This block rides up and down in a washer and carries the arm on which the washing head hangs.

Datum: lead screw axis; x right, y back.
- Two upright 8 mm rods at x ±26, with bought bushes, 12 mm outside and 12 mm long, four in all.
- Flanged nut on the screw: body 10.2 mm, 11.5 mm long; flange 22 mm, 3.5 mm thick, on top, with M3 screws at x ±8.
- The frame's two faces, 63 mm apart, stop the block; it needs 27 mm of travel.
- The arm lies against a face at y -12, with M4 screws at x ±13, 12.5 mm above the block's underside.
- A sensor flag lies against a face at x -36, with M3 screws at y ±8, 18 mm up.
- Load: 50 N, 154 mm ahead of the axis and 43 mm left of it.
- The frame's wall stands at y 31.
- 1,000 a year.

The load hangs far ahead of the rods, so the bushes sit as far apart as the block allows, one at each end of each bore. Stops and travel leave 63 - 27 = 36 mm of height, which puts the bush centres 24 mm apart. The tipping force is 50 x 154 / 24 = 321 N forwards and 50 x 43 / 24 = 90 N sideways, or about 167 N on each bush, 1.7 MPa on its projected area.

The block is aluminium, 72 x 24 x 36 mm, milled and anodised. Both bush bores and the nut's bore are cut in one set-up, because any error between them would bind the screw. The bush bores have 0.4 mm lead-ins at both ends for pressing.

The nut sits in a notch 26 mm wide and 7 mm deep. Its flange and screw heads are just over 5 mm high, so the block's own top meets the stop. The flag's threads pass beside the bush bore with 1.4 mm of metal at the nearest point.

The part in build123d (millimetres):

```python
"""Lift block."""

from build123d import *

THICK = 3
ARM_Z = 99
ARM_H = 21
BUSH = (12, 12)
MOUTH = 0.4
FRAME_Z = 69
LIFT = (-25, 2)
BLOCK, BLOCK_NOTCH, LIFT_SPAN, NUT_BORE, NUT_HOLES = (72, 24, 36), (26, 7), 52, 10.4, [(-8, 0), (8, 0)]
BLOCK_Z = FRAME_Z + THICK - LIFT[0]
ARM_SCREWS, FLAG_SCREWS, FLAG_Z = (-13, 13), (-8, 8), 18
ARM_SCREW_Z = ARM_Z + ARM_H / 2 - BLOCK_Z
THREAD_PITCH = {3: 0.5, 4: 0.7, 6: 1, 8: 1.25}
TAP_DRILL = {3: 2.5, 4: 3.3, 6: 5, 8: 6.8}
TAP_DEPTH = {"plastic": 8.5, "manifold": 7, "nut": 7.5, "arm": 9.5, "flag": 5.5, "belt": 5.5, "idler": 6.5, "support": 9, "strip": 5.5}
UP, DOWN = (Align.CENTER, Align.CENTER, Align.MIN), (Align.CENTER, Align.CENTER, Align.MAX)


def pair(span):
    return -span / 2, span / 2


def holes(plane, points, d, depth=None):
    """Cuts holes into the piece from the plane: to a depth, or through a sheet."""
    with Locations(plane), Locations(*points):
        Cylinder(d / 2, depth or 4 * THICK, align=DOWN if depth else Align.CENTER, mode=Mode.SUBTRACT)


def tapped(plane, points, d, depth):
    """Cuts blind threads, drilled three pitches deeper."""
    holes(plane, points, d, depth)
    holes(plane, points, TAP_DRILL[d], depth + 3 * THREAD_PITCH[d])


def seats(plane, points, d, length):
    """Cuts through bores with a lead-in at both mouths."""
    bore = turned((0, 0), (d + 2 * MOUTH, 0), (d, -MOUTH), (d, MOUTH - length), (d + 2 * MOUTH, -length), (0, -length))
    add([plane.location * Pos(*p) * bore for p in points], mode=Mode.SUBTRACT)


def turned(*profile):
    """A body of revolution about z from points (diameter, z)."""
    with BuildPart() as part:
        with BuildSketch(Plane.XZ):
            Polygon(*[(d / 2, z) for d, z in profile], align=None)
        revolve(axis=Axis.Z)
    return part.part


FLAG_FACE = Plane((-BLOCK[0] / 2, 0, FLAG_Z), (0, 1, 0), (-1, 0, 0))

top, step = Plane.XY.offset(BLOCK[2]), Plane.XY.offset(BLOCK[2] - BLOCK_NOTCH[1])
with BuildPart() as part:
    Box(*BLOCK, align=UP)
    with Locations(top):
        Box(BLOCK_NOTCH[0], BLOCK[1], BLOCK_NOTCH[1], align=DOWN, mode=Mode.SUBTRACT)
    seats(top, [(x, 0) for x in pair(LIFT_SPAN)], BUSH[0], BLOCK[2])
    holes(top, [(0, 0)], NUT_BORE, BLOCK[2])
    tapped(step, NUT_HOLES, 3, TAP_DEPTH["nut"])
    tapped(Plane.XZ.offset(BLOCK[1] / 2), [(x, ARM_SCREW_Z) for x in ARM_SCREWS], 4, TAP_DEPTH["arm"])
    tapped(FLAG_FACE, [(y, 0) for y in FLAG_SCREWS], 3, TAP_DEPTH["flag"])

result = part.part
```
